A micro servo's motor, sensor and gears need one carrier, 21.8 x 11 mm in plan, between covers with 0.6 walls that join it at Z4.5 and Z13.6 (X, Y, Z from cable end, middle and underside, mm). It holds a motor at X16.8 (8 across, 6 over flats along X, 10 long, 3 boss) and a 6 square potentiometer with 3 bush at X5.5, both shouldered at Z12.8; a 1 x 12 pin at X11.5 from Z11.7, for a 9.46 wheel at Z13.75; a thrust-loaded gear at X5.5, Z14.7; and a board with its top at Z2.5, notched at X5.5 and X13.44, Y±4.3. The upper cover brings a 4.2 tongue to Z6.6, with a 2.2 x 1.4 window from Z8.6, and a 1.2 x 3 screw at X20.15, head at Z16.8; the lower one's hooks catch at Z5.8 (front, Y±3.6, 1.1 wide) and Z9.05 (rear, Y±3.3, 1.4 wide). A flat lead of three 0.9 wires, side by side about Y0, leaves at the cable end over the lower cover's notch floor at Z3.85, and must be clamped there. Pushes reach 50 N at X5.5; 100,000 yearly.

Everything here locates from one deck, so I mould deck and walls as one piece in plain nylon, which also gives a little where parts press in. Walls of 1.1 to 1.25 mm leave at least 8.5 mm inside for the 8 mm motor. The deck is 0.8 mm thick; ribs under it grip motor and potentiometer by 0.08 mm, and their drafted lower ends lead both in. A boss takes the pin over 2 mm of depth.

A horseshoe on the deck ends 0.03 mm under the thrust-loaded gear and takes the push off the potentiometer. The low spigot that centres the upper cover is broken for 6.2 mm at each side, because the 9.46 mm wheel passes there. Four columns set the board's height, and their pointed pegs find its notches first.

The tongue lies in a flush recess over a barb 2 mm wide. It takes some 37 of the 50 N, about 41 MPa, which is the tightest spot. Two slides form slots, recess and barb.

The model, in CadQuery:

```python
"""Middle case."""

from math import cos, radians, sin, tan
import cadquery as cq

LENGTH, WIDTH, HEIGHT = 21.8, 11, 19.8
CORNER = 0.8
EDGE = 0.3
INNER_R = 0.25
WALL, CASE_WALL = 0.6, 1.1  # of the two covers, and of the middle case
DRAFT = 0.5
SLIP = 0.05  # a side, where one case piece enters another
LEAD_IN = 0.2
LOWER_SEAM, UPPER_SEAM = 4.5, 13.6
LOWER_INSET = (UPPER_SEAM - LOWER_SEAM) * tan(radians(DRAFT))
STAGES = [(0.2, 25, 0.12, (7, 0.45, 1.06, 1.9), (46, -0.45, 8.62, 9.46)),
          (0.25, 25, 0.1, (11, 0.3, 2.38, 3.38), (38, -0.78, 8.52, 9.5)),
          (0.35, 20, 0.06, (8, 0.5, 2.33, 3.78), (26, -0.35, 8.08, 9.49)),
          (0.4, 25, 0.06, (8, 0.25, 2.5, 4.15), (22, -0.25, 7.7, 9.34))]
MODULES = [stage[0] for stage in STAGES]
PINIONS, WHEELS = [stage[3] for stage in STAGES], [stage[4] for stage in STAGES]
OUTPUT_X, PIN_X = 5.5, 11.5
MOTOR_X = PIN_X + MODULES[0] * (PINIONS[0][0] + WHEELS[0][0]) / 2
LEDGE_Z = 16.8
SCREW_X = 20.15
DECK_Z, DECK_T = UPPER_SEAM, 0.8
UNDER_DECK = DECK_Z - DECK_T
SPIGOT_H, SPIGOT_T, SPIGOT_GAP = 0.8, 0.7, 6.2  # the gap lets the first wheel through
RIB_T, RIB_H, GUIDE_Z = 0.8, 3.5, 5.3
LIP_H, SIDE_LIP_L, END_LIP_W = 0.6, 14, 3.6
POST_D, PAD_D = 2.4, 2.4
THRUST_R, THRUST_ANGLE = (1.9, 2.7), 240  # a push on the horn goes through output gear and second gear into this horseshoe
GRIP, PIN_GRIP = 0.08, 0.02  # interference on motor and potentiometer, and on the pin; shoulders also shut each of them in
SLOT_Y, SLOT_W, SLOT_Z, SLOT_H = 3.1, 2.2, 5.8, 0.5
PRY_H, PRY_DEPTH = 0.3, 0.4  # two notches for a blade in the upper seam, above the front slots
CATCH_PLAY = 0.05
REAR_HOOK = (3.3, 1.4, 0.9)
HOOK_L = 4  # free to bend, with 2.3% of strain in the front hooks and 2.7% in the rear ones
REAR_ROOT_Z = LOWER_SEAM + LIP_H
REAR_SLOT_Z = REAR_ROOT_Z + HOOK_L - CATCH_PLAY
TONGUE_W, TONGUE_Z, WINDOW_W, WINDOW_Z, WINDOW_H, NAIL_ROOM = 4.2, 6.6, 2.2, 8.6, 1.4, 1  # a nail or blade lifts its end
TONGUE_BARB = 0.45  # the middle case hangs on it when the horn is pushed on
WHEEL_Z = [(13.75, 14.5), (14.7, 15.7), (15.9, 18), (18.2, 21.8)]
THRUST_PLAY = 0.03
COVER_SCREW = (1.2, 3, 2, 0.5)
PILOT = 0.8
TIP_ROOM = 0.5
MOTOR_D = 8
MOTOR_FLATS = 6
MOTOR_L = 10
MOTOR_BOSS_D = 3
POT_W = 6
POT_BUSH_D = 3
PIN_D = 1
PIN_Z = 11.7
MOTOR_GAP = 0.3  # air between the motor's plastic cap and the board; the steel can ends 1.1 above it
BOARD_TOP = UNDER_DECK - MOTOR_L - MOTOR_GAP
PEG_X, PEG_Y, PEG_D, PEG_Z, PEG_POINT = (OUTPUT_X, MOTOR_X - (MOTOR_FLATS - GRIP + RIB_T) / 2), 4.3, 0.9, 0.75, 0.35
COLUMN_W = 1.15
COLUMN_Y = (3.3, 4.86)
WIRE_D = 0.9


def polar(r, angle):
    return r * cos(radians(angle)), r * sin(radians(angle))


def level(z, x=0):
    return cq.Workplane("XY", origin=(x, 0, z))


def underside(z):
    return cq.Workplane(cq.Plane(origin=(0, 0, z), xDir=(1, 0, 0), normal=(0, 0, -1)))


def case_outline(inset=0):
    """The plan of the case, drawn in by inset."""
    return (
        cq.Sketch()
        .push([(LENGTH / 2, 0)])
        .rect(LENGTH - 2 * inset, WIDTH - 2 * inset)
        .reset()
        .vertices()
        .fillet(max(CORNER - inset, EDGE))
    )


def sector(plane, inner, outer, middle, angle):
    start, end = middle - angle / 2, middle + angle / 2
    return (
        plane.moveTo(*polar(inner, start))
        .threePointArc(polar(inner, middle), polar(inner, end))
        .lineTo(*polar(outer, end))
        .threePointArc(polar(outer, middle), polar(outer, start))
        .close()
    )


def rims(part, *sizes):
    """The circular edges at each height z with diameter d."""
    return part.edges("%CIRCLE").filter(
        lambda e: any(abs(e.Center().z - z) < 1e-4 and abs(2 * e.radius() - d) < 1e-3 for z, d in sizes)
    )


def motor_room():
    """The hollow of the middle case."""
    return (
        level(LOWER_SEAM)
        .placeSketch(case_outline(LOWER_INSET + CASE_WALL))
        .extrude(UNDER_DECK - LOWER_SEAM, taper=DRAFT)
        .edges(">Z")
        .fillet(INNER_R)
    )


rib_z, pad_z = UNDER_DECK - RIB_H, WHEEL_Z[0][0] - THRUST_PLAY

spigot = (
    level(DECK_Z)
    .placeSketch(case_outline(WALL + SLIP))
    .extrude(SPIGOT_H)
    .faces(">Z")
    .edges()
    .chamfer(LEAD_IN)
    .cut(level(DECK_Z).placeSketch(case_outline(WALL + SLIP + SPIGOT_T)).extrude(SPIGOT_H))
    .cut(level(DECK_Z, PIN_X).rect(SPIGOT_GAP, WIDTH).extrude(SPIGOT_H))
)

pot, motor, flats = (POT_W - GRIP) / 2, (MOTOR_D - GRIP) / 2, (MOTOR_FLATS - GRIP) / 2
ribs = (
    level(rib_z)
    .pushPoints([(OUTPUT_X + pot + RIB_T / 2, 0), (MOTOR_X - flats - RIB_T / 2, 0), (OUTPUT_X, 0), (MOTOR_X, 0)])
    .rect(RIB_T, WIDTH - WALL)
    .extrude(RIB_H)
    .union(level(rib_z, OUTPUT_X).rect(LENGTH - WALL - OUTPUT_X, RIB_T, centered=(False, True)).extrude(RIB_H))
    .cut(level(rib_z, OUTPUT_X).rect(2 * pot, 2 * pot).extrude(RIB_H))
    .cut(level(rib_z, MOTOR_X).rect(2 * flats, 2 * motor).extrude(RIB_H))
    .union(level(rib_z, PIN_X).circle(PAD_D / 2).extrude(RIB_H))
    .union(level(rib_z, PIN_X).rect(MOTOR_X - flats - PIN_X, PAD_D, centered=(False, True)).extrude(RIB_H))
)
# Below their grip, the partitions and the motor's ribs run on with draft and lead motor and potentiometer in.
side_rib, front_rib = (WIDTH - WALL) / 2 - motor, LENGTH - WALL / 2 - MOTOR_X - flats
guides = [(OUTPUT_X + pot + RIB_T / 2, 0, RIB_T, WIDTH - WALL), (MOTOR_X - flats - RIB_T / 2, 0, RIB_T, WIDTH - WALL),
          (MOTOR_X + flats + front_rib / 2, 0, front_rib, RIB_T),
          *((x, side * (WIDTH - WALL - reach) / 2, RIB_T, reach) for side in (-1, 1)
            for x, reach in ((MOTOR_X, side_rib), (OUTPUT_X, side_rib + motor - pot)))]
for x, y, length, width in guides:
    ribs = ribs.union(underside(rib_z).moveTo(x, y).rect(length, width).extrude(rib_z - GUIDE_Z, taper=DRAFT))
# Two long ribs on the end wall seat the potentiometer above and clamp the lead below.
ribs = ribs.union(
    underside(UNDER_DECK)
    .pushPoints([(EDGE, -WIRE_D), (EDGE, WIRE_D)])
    .rect(OUTPUT_X - pot - EDGE, RIB_T, centered=(False, True))
    .extrude(UNDER_DECK - LOWER_SEAM, taper=DRAFT)
)

columns = (
    underside(UNDER_DECK)
    .pushPoints([(x, side * sum(COLUMN_Y) / 2) for x in PEG_X for side in (-1, 1)])
    .rect(COLUMN_W, COLUMN_Y[1] - COLUMN_Y[0])
    .extrude(UNDER_DECK - BOARD_TOP, taper=DRAFT)
)
peg = (
    cq.Workplane("XZ")
    .polyline([(0, PEG_Z), (PEG_D / 4, PEG_Z), (PEG_D / 2, PEG_Z + PEG_POINT), (PEG_D / 2, BOARD_TOP), (0, BOARD_TOP)])
    .close()
    .revolve(360, (0, 0, 0), (0, 1, 0))
)
for x in PEG_X:
    for y in (-PEG_Y, PEG_Y):
        columns = columns.union(peg.translate((x, y, 0)))

lip_z = LOWER_SEAM - LIP_H
lips = (
    level(lip_z)
    .placeSketch(case_outline(LOWER_INSET + WALL + SLIP))
    .extrude(LIP_H)
    .faces("<Z")
    .edges()
    .chamfer(LEAD_IN)
    .intersect(
        level(lip_z, PIN_X)
        .rect(SIDE_LIP_L, WIDTH)
        .extrude(LIP_H)
        .union(level(lip_z, PIN_X).rect(LENGTH, END_LIP_W, centered=(False, True)).extrude(LIP_H))
    )
    .cut(level(lip_z).placeSketch(case_outline(LOWER_INSET + CASE_WALL)).extrude(LIP_H))
)

post = (
    level(UPPER_SEAM, SCREW_X)
    .circle(POST_D / 2)
    .extrude(LEDGE_Z - WALL - UPPER_SEAM)
    .faces(">Z")
    .edges()
    .chamfer(LEAD_IN / 2)
)
case = (
    level(LOWER_SEAM)
    .placeSketch(case_outline(LOWER_INSET))
    .extrude(UPPER_SEAM - LOWER_SEAM, taper=-DRAFT)
    .union(post)
    .cut(motor_room())
    .union(spigot)
    .union(ribs)
    .union(columns)
    .union(lips)
)

# The gear cover's tongue lies flush in a recess, over one barb.
floor, catch = WALL + SLIP / 2, WINDOW_Z + CATCH_PLAY
crest = WALL - SLIP - TONGUE_BARB
recess = level(TONGUE_Z - NAIL_ROOM, floor - WALL).rect(2 * WALL, TONGUE_W + 2 * SLIP).extrude(UPPER_SEAM - TONGUE_Z + NAIL_ROOM)
barb = (
    cq.Workplane("XZ")
    .polyline([(crest, catch), (floor, catch), (floor, WINDOW_Z + WINDOW_H - CATCH_PLAY), (crest, catch + LEAD_IN)])
    .close()
    .extrude(WINDOW_W / 2 - 2 * SLIP, both=True)
)
case = case.cut(recess).union(barb)

case = case.union(
    sector(level(DECK_Z, OUTPUT_X), *THRUST_R, 180, THRUST_ANGLE).extrude(WHEEL_Z[1][0] - THRUST_PLAY - DECK_Z)
)
case = case.union(level(DECK_Z, PIN_X).circle(PAD_D / 2).extrude(pad_z - DECK_Z))
case = case.cut(level(PIN_Z, PIN_X).circle((PIN_D - PIN_GRIP) / 2).extrude(HEIGHT))
case = case.cut(
    level(LEDGE_Z - COVER_SCREW[1] - TIP_ROOM, SCREW_X).circle(PILOT * COVER_SCREW[0] / 2).extrude(HEIGHT)
)
for x, d in ((OUTPUT_X, POT_BUSH_D), (MOTOR_X, MOTOR_BOSS_D)):
    case = case.cut(level(UNDER_DECK, x).circle((d - GRIP / 2) / 2).extrude(DECK_T))
case = rims(case, (pad_z, PIN_D - PIN_GRIP), (UNDER_DECK, POT_BUSH_D - GRIP / 2)).chamfer(LEAD_IN)

front_slots = (
    level(SLOT_Z, LENGTH)
    .pushPoints([(0, -SLOT_Y), (0, SLOT_Y)])
    .rect(2 * (CASE_WALL + EDGE), SLOT_W)
    .extrude(SLOT_H)
)
rear_slots = (
    level(REAR_SLOT_Z)
    .pushPoints([(0, -REAR_HOOK[0]), (0, REAR_HOOK[0])])
    .rect(2 * (CASE_WALL + EDGE), REAR_HOOK[1] + 2 * SLIP)
    .extrude(SLOT_H)
)
pry_notches = (
    level(UPPER_SEAM - PRY_H, LENGTH)
    .pushPoints([(0, -SLOT_Y), (0, SLOT_Y)])
    .rect(2 * PRY_DEPTH, SLOT_W)
    .extrude(PRY_H)
)

result = case.cut(front_slots).cut(rear_slots).cut(pry_notches)
```
